Chassis of a micro servo, between top case and bottom cover. Datum: middle of the servo's underside; x toward the lead, z up; mm.
- Top case meets it at z 17.5 (30 × 12), the cover at z 2. Four 1.4 screws pass at x ±13.45, y ±4.45.
- Motor, x −7.4: 12 across, 9.9 over flats, z 2.2 to 14.2; boss 4 × 0.7; pinion and shaft reach z 16.7.
- Gear pins: 1.2 at x −1.7, gear resting at z 17.25, its 9.6 wheel reaching down to 15.6, and a 9.9 wheel above it at z 20.7 to 22.4; 1.0 at x −7.7, gear resting at z 19.4.
- Output, x 4.8: 2.4 journal, z 13.6 to 15.7, 26 N sideways, about 60 N at the stops. Above it a 2.7 hub, and a wheel from z 22.8 up that needs support when the spline is pushed down. Its lug (1.4 radial × 1.5, radius 3.1, down to z 19.8) must stop at ±90° against 110 N.
- Potentiometer below it: 9 square with corners of radius 1, z 8 to 12, bush 3 × 1.3. A 1.4 × 3 screw at x 10.8 clamps its edge under a 4 mm head.
- Board: x −0.35 to 13.1, 9.8 wide, z 2.1 to 2.9. Lead grommet: neck 5 wide, squeezed to 2.8 high.
- Pocket in the car: 31 × 13.
- 20,000 a year.

Everything hangs from or stands on one level, so the part is a box with a 1.2 mm deck at z 14.2 to 15.4, open at both ends. Injection moulding in PA6-GF30 cores it from above and below with 0.5° of draft.

- The motor's flats fit between the side walls. A curved cradle separates the can from the board.
- The 1.0 pin stands almost over the motor shaft, so its seat is in a hood whose room ends at z 16.9, clear of the pinion.
- Pin seats are 2.5 and 2.0 mm deep, about two diameters, and 0.01 mm tight to spare the nylon.
- The journal's 2.44 mm bore and the potentiometer's bush seat share one core pin, which keeps them in line.
- The lug runs in a half-round track 1.8 mm wide. Its end walls are up to 1.3 mm thick, and the lug presses on them at about 33 MPa.
- Between the track's outer wall and each side wall, an open gap would be only 0.1 mm wide and about 2 mm deep, and mould steel that thin would break. So both gaps are filled up to z 17.5 wherever they would be under 0.5 mm, which is 1.95 mm either way from x 4.8. The wall is up to 2.6 mm thick there and may sink slightly outside, which harms no fit.
- A 5 × 2.8 mm notch takes the grommet.

The part in FreeCAD (millimetres):

```python
"""Middle case."""

import FreeCAD as App
import Part
from FreeCAD import Vector
from math import radians, tan

LENGTH, WIDTH, CORNER = 30, 12, 1.5
DRAFT = 0.5
Z_COVER = 2.0  # seam of the bottom cover
Z_SEAM = 17.5
X_OUTPUT = 4.8
LAST_CENTRES = 6.5
MIDDLE_CENTRES, FIRST_CENTRES = 6, 5.7
X_CENTRE = X_OUTPUT - LAST_CENTRES
X_END = X_CENTRE - MIDDLE_CENTRES
X_MOTOR = X_CENTRE - FIRST_CENTRES
WALL = 1.0
FIT = 0.05
LEAD_IN = 0.3
INSIDE_RADIUS, WALL_RADIUS = 0.3, WALL / 2  # along floors and ceilings, and between upright walls
Z_MOTOR, Z_DECK = 14.2, 15.4
LIP, LIP_HIGH, LIP_PLAY = 0.85, 0.9, 0.04
END_LIP_LONG, SIDE_LIP_LONG, SIDE_LIP_X = 4.4, 2.4, (-9.8, 9.8)
SCREW_X, SCREW_Y, BOSS_D = 13.45, 4.45, 3
SCREW_D = 1.4
CLEAR_D = 1.48
PILOT_D = 0.8 * SCREW_D
GEAR_ROOM_D = 10.3
HOOD_D, HOOD_BEAK_D, Z_HOOD_ROOM, Z_HOOD = 5.8, 2, 16.9, 19.2
PAD_RIM, PAD_HIGH = 0.5, 0.15
SEAT_BOSS_D = 3
TRACK_WIDE, TRACK_WALL, STOP_WALL = 1.8, 0.9, 1.3
FILL_LONG, FILL_WIDE = 3.9, 1.4  # between the track's wall and the side walls, reaching into both
POT_BOSS_D = 5
RIB = 0.8
BOARD_RIB_X = (0.2, 9.4)
BOARD_RIB_OUT = 0.6
CENTRE_PIN_D, END_PIN_D = 1.2, 1
PIN_PRESS = 0.01  # in the seats of the middle case
Z_GEAR_1, Z_GEAR_2 = 17.25, 19.4
END_PLAY, OUTPUT_END_PLAY = 0.05, 0.1
BREAK = 0.1
Z_CENTRE_PIN = 14.7
Z_END_PIN = 17.35
Z_OUTPUT = 22.8
HUB_D, HUB_LONG = 2.7, 9.2
FOOT_D = 2.4
FOOT_PLAY = 0.04
STOP_RADIUS = 3.1
LUG_THICK = 1.5
Z_FOOT = Z_OUTPUT - HUB_LONG
MOTOR_D = 12
MOTOR_LONG = 12
MOTOR_BOSS_D = 4
POT_SIDE = 9
POT_HIGH = 4
POT_BUSH_D = 3
POT_SCREW_X = 10.8
POT_SCREW_LONG = 3
POT_PROUD = 0.1
Z_POT = 8
Z_POT_SEAT = Z_POT + POT_HIGH
BOARD_THICK = 0.8
Z_BOARD = 2.1
NECK_WIDE = 5
NECK_HIGH = 2.8
SCREWS = [(sx * SCREW_X, sy * SCREW_Y) for sx in (-1, 1) for sy in (-1, 1)]
SLOPE = tan(radians(DRAFT))
FLARE = (Z_SEAM - Z_COVER) * SLOPE
BOARD_RIBS = [(x, side * (WIDTH / 2 - WALL + FLARE)) for x in BOARD_RIB_X for side in (-1, 1)]
UP = Vector(0, 0, 1)


def edges_at(shape, z):
    """The edges whose centre is at height z."""
    return [e for e in shape.Edges if abs(e.CenterOfMass.z - z) < 1e-4]


def rounded(length, width, corner, z):
    """A rectangle with round corners, centred on the Z axis."""
    x, y = length / 2 - corner, width / 2 - corner
    arcs = [
        Part.makeCircle(corner, Vector(cx, cy, z), UP, angle, angle + 90)
        for cx, cy, angle in ((x, y, 0), (-x, y, 90), (-x, -y, 180), (x, -y, 270))
    ]
    edges = []
    for arc, following in zip(arcs, arcs[1:] + arcs[:1]):
        edges += [arc, Part.makeLine(arc.Vertexes[-1].Point, following.Vertexes[0].Point)]
    return Part.Wire(edges)


def outline(grow, z):
    """The plan of the case at its middle seam, grown all round."""
    return rounded(LENGTH + 2 * grow, WIDTH + 2 * grow, CORNER + grow, z)


def slab(x, y, long, wide, z, high):
    """A straight box, centred on x and y, that stands on z."""
    return Part.makeBox(long, wide, high, Vector(x - long / 2, y - wide / 2, z))


def cavity(grow, z, high):
    """The room between the walls and the four screw bosses, grown all round."""
    room = slab(0, 0, LENGTH - 2 * (WALL - grow), WIDTH - 2 * (WALL - grow), z, high)
    return room.cut([Part.makeCylinder(BOSS_D / 2 - grow, high, Vector(x, y, z)) for x, y in SCREWS])


def bay_plan(grow, z):
    """The room under the gear deck, in whose corners the screws run free."""
    return rounded(LENGTH - 2 * (WALL - grow), WIDTH - 2 * (WALL - grow), CORNER - WALL + grow, z)


def drafted(x, y, d, z_from, z_to, turn=0):
    """A round boss or cored hole that is d across at z_to and widens toward z_from; turn places its seam."""
    high = abs(z_to - z_from)
    wide = d / 2 + high * SLOPE
    below, above = (wide, d / 2) if z_to > z_from else (d / 2, wide)
    cone = Part.makeCone(below, above, high, Vector(x, y, min(z_from, z_to)))
    if turn:
        cone.rotate(Vector(x, y, 0), UP, turn)
    return cone


def rooted(x, y, d, z_root, z_end, turn=0):
    """A round boss that is d across at z_root and narrows toward z_end."""
    return drafted(x, y, d - 2 * abs(z_end - z_root) * SLOPE, z_root, z_end, turn)


def block(x, y, long, wide, z_root, z_end):
    """A rib or block that has its full size at z_root and narrows by the draft toward z_end."""
    high = abs(z_end - z_root)
    a, b, inset = long / 2, wide / 2, high * SLOPE
    wedge = Part.makeWedge(-a, 0, -b, -b + inset, -a + inset, a, high, b, b - inset, a - inset)
    wedge.rotate(Vector(0, 0, 0), Vector(1, 0, 0), 90 if z_end > z_root else -90)
    wedge.translate(Vector(x, y, z_root))
    return wedge


def pilot(x, y, z_mouth, z_tip, z_floor):
    """The cored hole of a thread-forming screw, which has the pilot's size at the screw's tip."""
    hole = drafted(x, y, PILOT_D - 2 * SLOPE * (z_floor - z_tip), z_mouth, z_floor)
    return hole.fuse(Part.makeCone(CLEAR_D / 2, PILOT_D / 2, LEAD_IN, Vector(x, y, z_mouth)))


def lips(z, high):
    """The blocks from which the lips are cut."""
    ends = [slab(side * (LENGTH / 2 - WALL), 0, 2 * LIP, END_LIP_LONG, z, high) for side in (-1, 1)]
    sides = [
        slab(x, side * (WIDTH / 2 - WALL), SIDE_LIP_LONG, 2 * LIP, z, high)
        for x in SIDE_LIP_X
        for side in (-1, 1)
    ]
    return ends + sides


def middle_case_room():
    """What lies under the gear deck: the pockets of motor and potentiometer, the board's ribs and the lead's notch"""
    grow_top = FLARE - (Z_MOTOR - Z_COVER) * SLOPE
    room = Part.makeLoft([bay_plan(FLARE, Z_COVER), bay_plan(grow_top, Z_MOTOR)], True, True)
    # Cradle of the motor, which runs down as a wall between its can and the board
    z_cradle = Z_MOTOR - MOTOR_LONG
    cradle = rooted(X_MOTOR, 0, MOTOR_D + 2 * (FIT + WALL), Z_MOTOR, z_cradle, 180)
    cradle = cradle.cut(drafted(X_MOTOR, 0, MOTOR_D + 2 * FIT, z_cradle, Z_MOTOR, 180))
    cradle = cradle.common(block(X_MOTOR + MOTOR_D / 2, 0, MOTOR_D, WIDTH, Z_MOTOR, z_cradle))
    room = room.cut(cradle).removeSplitter()
    # Radii where the cradle meets the side walls, and all round under the deck
    upright = [
        e
        for e in room.Edges
        if Z_COVER + WALL < e.CenterOfMass.z < Z_MOTOR - WALL and X_MOTOR < e.CenterOfMass.x < 0
    ]
    room = room.makeFillet(WALL_RADIUS, upright)
    room = room.makeFillet(INSIDE_RADIUS, edges_at(room, Z_MOTOR))
    # Ribs that key the potentiometer, and the boss of its screw, which ends short so that the head clamps it
    z_keys = Z_POT + POT_PROUD
    keys = [
        block(X_OUTPUT + sx * POT_SIDE / 6, sy * (POT_SIDE + 2 * FIT + WALL) / 2, RIB, WALL, Z_MOTOR, z_keys)
        for sx in (-1, 1)
        for sy in (-1, 1)
    ]
    keys.append(rooted(POT_SCREW_X, 0, 2 * (POT_SCREW_X - X_OUTPUT - POT_SIDE / 2 - FIT), Z_MOTOR, z_keys))
    rib_long = LENGTH / 2 - POT_SCREW_X
    keys.append(block(POT_SCREW_X + rib_long / 2, 0, rib_long, RIB, Z_MOTOR, z_keys))
    room = room.cut(keys)
    # Boss round the output's lower bearing, and a cross of ribs: the potentiometer lies against them
    seat = [
        rooted(X_OUTPUT, 0, POT_BOSS_D, Z_MOTOR, Z_POT_SEAT),
        block(X_OUTPUT, 0, POT_SIDE + 2 * WALL, RIB, Z_MOTOR, Z_POT_SEAT),
        block(X_OUTPUT, 0, RIB, WIDTH, Z_MOTOR, Z_POT_SEAT),
    ]
    room = room.cut(seat)
    room = room.fuse(pilot(POT_SCREW_X, 0, Z_POT, Z_POT + POT_SCREW_LONG, Z_MOTOR))
    # Ribs that the board lies against
    room = room.cut(
        [block(x, y, WALL, 2 * BOARD_RIB_OUT + 2 * FLARE, Z_MOTOR, Z_BOARD + BOARD_THICK) for x, y in BOARD_RIBS]
    )
    # Pilot of the motor, which runs on into the hood
    motor = Vector(X_MOTOR, 0, Z_MOTOR)
    holes = [
        Part.makeCylinder((MOTOR_BOSS_D + FIT) / 2, Z_HOOD_ROOM - Z_MOTOR, motor),
        Part.makeCone(MOTOR_BOSS_D / 2 + 0.2, MOTOR_BOSS_D / 2, 0.2, motor),
    ]
    # Seat of the potentiometer's bush and, on the same core pin, the through bore that bears the output's journal
    bush = Vector(X_OUTPUT, 0, Z_POT_SEAT)
    holes += [
        Part.makeCylinder((POT_BUSH_D + FIT) / 2, Z_FOOT - BREAK - Z_POT_SEAT, bush),
        Part.makeCone(POT_BUSH_D / 2 + LEAD_IN, POT_BUSH_D / 2, LEAD_IN, bush),
        Part.makeCylinder((FOOT_D + FOOT_PLAY) / 2, Z_DECK - LEAD_IN - Z_POT_SEAT, bush),
    ]
    holes.append(slab(LENGTH / 2, 0, 4 * WALL, NECK_WIDE, Z_COVER, NECK_HIGH))
    holes += [drafted(x, y, CLEAR_D, Z_COVER, Z_SEAM) for x, y in SCREWS]
    return room.fuse(holes).removeSplitter()


def throat_plan(z):
    """The slot in which the hub turns, open toward the last gear."""
    r = (HUB_D + 0.14) / 2 - (Z_OUTPUT - z) * SLOPE
    arc = Part.makeCircle(r, Vector(0, 0, z), UP, -90, 90)
    sides = Part.makePolygon([Vector(0, r, z), Vector(-HUB_D, r, z), Vector(-HUB_D, -r, z), Vector(0, -r, z)])
    return Part.Wire([arc] + sides.Edges)


def stop_tower():
    """The half-round track of the stop lug, round a collar that takes a push on the spline and stands clear of the hub"""
    z_top = Z_OUTPUT - 0.3
    inner, outer = STOP_RADIUS - TRACK_WIDE / 2, STOP_RADIUS + TRACK_WIDE / 2
    # The patch of the deck into which its root blends
    patch = Part.makeCylinder(outer + TRACK_WALL + WALL_RADIUS, Z_DECK - Z_MOTOR, Vector(0, 0, Z_MOTOR))
    body = rooted(0, 0, 2 * (outer + TRACK_WALL), Z_DECK, z_top, 180)
    body = body.common(block(LENGTH / 2 - LUG_THICK / 2 - STOP_WALL, 0, LENGTH, LENGTH, Z_DECK, z_top))
    body = body.cut(drafted(-LAST_CENTRES, 0, GEAR_ROOM_D, z_top, Z_DECK, 180))
    tower = patch.fuse(body).removeSplitter()
    root = [e for e in edges_at(tower, Z_DECK) if e.BoundBox.XMax < outer + TRACK_WALL + WALL_RADIUS / 2]
    tower = tower.makeFillet(INSIDE_RADIUS, root)
    track = rooted(0, 0, 2 * outer, z_top, Z_DECK, 180)
    track = track.cut(drafted(0, 0, 2 * inner, Z_DECK, z_top, 180))
    track = track.common(block(LENGTH / 2 - LUG_THICK / 2, 0, LENGTH, LENGTH, z_top, Z_DECK)).removeSplitter()
    track = track.makeFillet(INSIDE_RADIUS, edges_at(track, Z_DECK))
    tower = tower.cut(track)
    collar = Part.makeCylinder(inner, Z_OUTPUT - OUTPUT_END_PLAY - z_top, Vector(0, 0, z_top), UP, 180)
    collar.rotate(Vector(0, 0, 0), UP, -90)
    tower = tower.fuse(collar).removeSplitter()
    throat = Part.makeLoft([throat_plan(Z_DECK), throat_plan(Z_OUTPUT)], True, True)
    return tower.cut(throat).removeSplitter()


case = Part.makeLoft([outline(FLARE, Z_COVER), outline(0, Z_SEAM)], True, True)
# Sunken gear deck, and lips that locate the top case
deck_room = cavity(0, Z_DECK, Z_SEAM - Z_DECK).cut(lips(Z_DECK, Z_SEAM - Z_DECK))
deck_room = deck_room.fuse(Part.makeCylinder(GEAR_ROOM_D / 2, Z_SEAM - Z_DECK, Vector(X_CENTRE, 0, Z_DECK)))
case = case.cut(deck_room.removeSplitter()).removeSplitter()
case = case.makeFillet(INSIDE_RADIUS, edges_at(case, Z_DECK))
top_lips = cavity(-LIP_PLAY, Z_SEAM, LIP_HIGH).common(Part.makeCompound(lips(Z_SEAM, LIP_HIGH)))
case = case.fuse(top_lips).removeSplitter()
case = case.makeChamfer(0.2, edges_at(case, Z_SEAM + LIP_HIGH))
# Hood over the motor pinion, open toward the first gear
case = case.fuse(rooted(X_MOTOR, 0, HOOD_D, Z_DECK, Z_HOOD)).removeSplitter()
hood_root = [
    e
    for e in edges_at(case, Z_DECK)
    if isinstance(e.Curve, Part.Circle) and abs(e.Curve.Radius - HOOD_D / 2) < 1e-4
]
case = case.makeFillet(INSIDE_RADIUS, hood_root)
gear_room = drafted(X_CENTRE, 0, GEAR_ROOM_D, Z_HOOD, Z_DECK)
gear_room = gear_room.common(drafted(X_MOTOR, 0, HOOD_D + 2 * WALL_RADIUS, Z_HOOD, Z_DECK))
gear_room = gear_room.cut(rooted(X_END, 0, HOOD_BEAK_D, Z_DECK, Z_HOOD, 180))
case = case.cut(gear_room).removeSplitter()
case = case.fuse(stop_tower().translated(Vector(X_OUTPUT, 0, 0))).removeSplitter()
# Fill the gaps beside the tower where the mould's steel would be under 0.5 thick
fills = [block(X_OUTPUT, side * (WIDTH / 2 - WALL), FILL_LONG, FILL_WIDE, Z_DECK, Z_SEAM) for side in (-1, 1)]
case = case.fuse(fills).removeSplitter()
case = case.cut(middle_case_room())
case = case.cut(
    Part.makeCone(
        (FOOT_D + FOOT_PLAY) / 2, FOOT_D / 2 + 2 * BREAK, LEAD_IN, Vector(X_OUTPUT, 0, Z_DECK - LEAD_IN)
    )
)
# Thrust pads of the gears, and the press seats of their pins, two diameters deep
case = case.fuse(drafted(X_CENTRE, 0, SEAT_BOSS_D, Z_DECK, Z_GEAR_1 - END_PLAY - PAD_HIGH))
for x, pin, z_gear, floor in (
    (X_CENTRE, CENTRE_PIN_D, Z_GEAR_1, Z_CENTRE_PIN),
    (X_END, END_PIN_D, Z_GEAR_2, Z_END_PIN),
):
    mouth, seat = z_gear - END_PLAY, pin - PIN_PRESS
    case = case.fuse(Part.makeCylinder(pin / 2 + PAD_RIM - FIT, PAD_HIGH, Vector(x, 0, mouth - PAD_HIGH)))
    case = case.cut(Part.makeCylinder(seat / 2, mouth - floor, Vector(x, 0, floor)))
    case = case.cut(Part.makeCone(seat / 2, seat / 2 + BREAK, 2 * BREAK, Vector(x, 0, mouth - 2 * BREAK)))

result = case.removeSplitter()
Part.show(result)
```
